The dial of our table radio is a curved, lit surface that a pointer crosses from side to side. You design that surface.

Positions are from the dial's axis, which runs left to right; angles go from the rear (0°) over the top (90°) to the front (180°). The pointer's wire sweeps with its inner side at radius 58.4 mm, over 86.8 mm either side of the middle. It comes up from inside round the rear edge, 6.4 mm behind the axis, so nothing may reach that far back. Two 1.9 W lamps shine from inside, their bulbs within radius 46 mm.

Steel brackets stand at each end, inner faces 133.5 mm from the middle and 1.5 mm thick. Each has a slot 2 mm wide, centred on radius 56.25 mm, from 104.6° to 150.4°. Soft rubber pads 2 mm thick line the brackets and should be pressed in a little.

Mark two wavebands, with eleven evenly spaced ticks over the pointer's travel. It must read from a chair and from above. 5,000 a year.

Light has to come through evenly, so I choose ivory acrylic, 1.5 mm thick. It is laser cut flat, bent hot over a form, then engraved with its crown up. One direction of curvature keeps the bending simple.

The outer radius is 57 mm, 1.4 mm below the pointer. The surface runs from 88° to 162°, so it faces both up and forwards. Its rear edge is only 2 mm behind the axis and leaves the pointer 4.4 mm to pass.

The body is 264.2 mm long and presses 0.6 mm into each pad, which stops rattle and takes up errors. Tongues 5 mm long, from 105° to 150°, pass through the bracket slots and locate it without screws.

All marks are 0.5 mm deep and at least 1 mm wide, so one 1 mm cutter makes them. Two rows of eleven ticks stand 17.4 mm apart, which is the travel divided by ten. A row of band marks lies below them. Its two outermost marks run past the pointer's reach; I accept that for a fuller dial.

CAD program (CadQuery, mm):

```python
"""Scale."""

from math import cos, degrees, pi, radians, sin
import cadquery as cq

ACRYLIC = 1.5
SCALE_R, SCALE_ARC, TONGUE_ARC, TONGUE = 57, (88, 162), (105, 150), 5
PAD_T = 2
PAD_SQUEEZE = 0.6
MARK_W, MARK_DEEP, END_LINES, END_ARC, MID_LINE = 1, 0.5, (-99, 99), (93, 157), 109
TICKS, TICK_ARCS, BAND_ARC = 11, [(104, MID_LINE), (134, 139)], (141.5, 142)
BAND_MARKS = [(-91, -78), (-66, -55), (-38, -26), (-11, 3), (18, 22), (31, 46), (55, 60), (74, 84), (86, 96)]
SHEET = 1.5
DRUM_R = 55
CORD_D = 0.5
BRACKET_X = 135
TRAVEL = pi * (DRUM_R + CORD_D / 2)
SCALE_X = BRACKET_X - SHEET - PAD_T + PAD_SQUEEZE
TICK_XS = [TRAVEL * (n / (TICKS - 1) - 0.5) for n in range(TICKS)]


def polar(r, angle):
    return r * cos(radians(angle)), r * sin(radians(angle))


def curved(r, t, arc, x):
    """The section of a sheet bent to the outer radius r."""
    middle = (arc[0] + arc[1]) / 2
    return (
        cq.Workplane("YZ", origin=(x, 0, 0))
        .moveTo(*polar(r, arc[0]))
        .threePointArc(polar(r, middle), polar(r, arc[1]))
        .lineTo(*polar(r - t, arc[1]))
        .threePointArc(polar(r - t, middle), polar(r - t, arc[0]))
        .close()
    )


def engrave(xs, arc):
    """A stroke of the engraving cutter, between two places along the scale and two angles."""
    half = degrees(MARK_W / 2 / SCALE_R)
    section = curved(SCALE_R + MARK_DEEP, 2 * MARK_DEEP, (arc[0] - half, arc[1] + half), xs[0] - MARK_W / 2)
    return section.extrude(xs[1] - xs[0] + MARK_W)


dial = curved(SCALE_R, ACRYLIC, SCALE_ARC, -SCALE_X).extrude(2 * SCALE_X)
dial = dial.union(curved(SCALE_R, ACRYLIC, TONGUE_ARC, -SCALE_X - TONGUE).extrude(2 * (SCALE_X + TONGUE)))
dial = dial.cut(engrave(END_LINES, (MID_LINE, MID_LINE)))
for x in END_LINES:
    dial = dial.cut(engrave((x, x), END_ARC))
for xs in BAND_MARKS:
    dial = dial.cut(engrave(xs, BAND_ARC))
for x in TICK_XS:
    for arc in TICK_ARCS:
        dial = dial.cut(engrave((x, x), arc))

result = dial
```
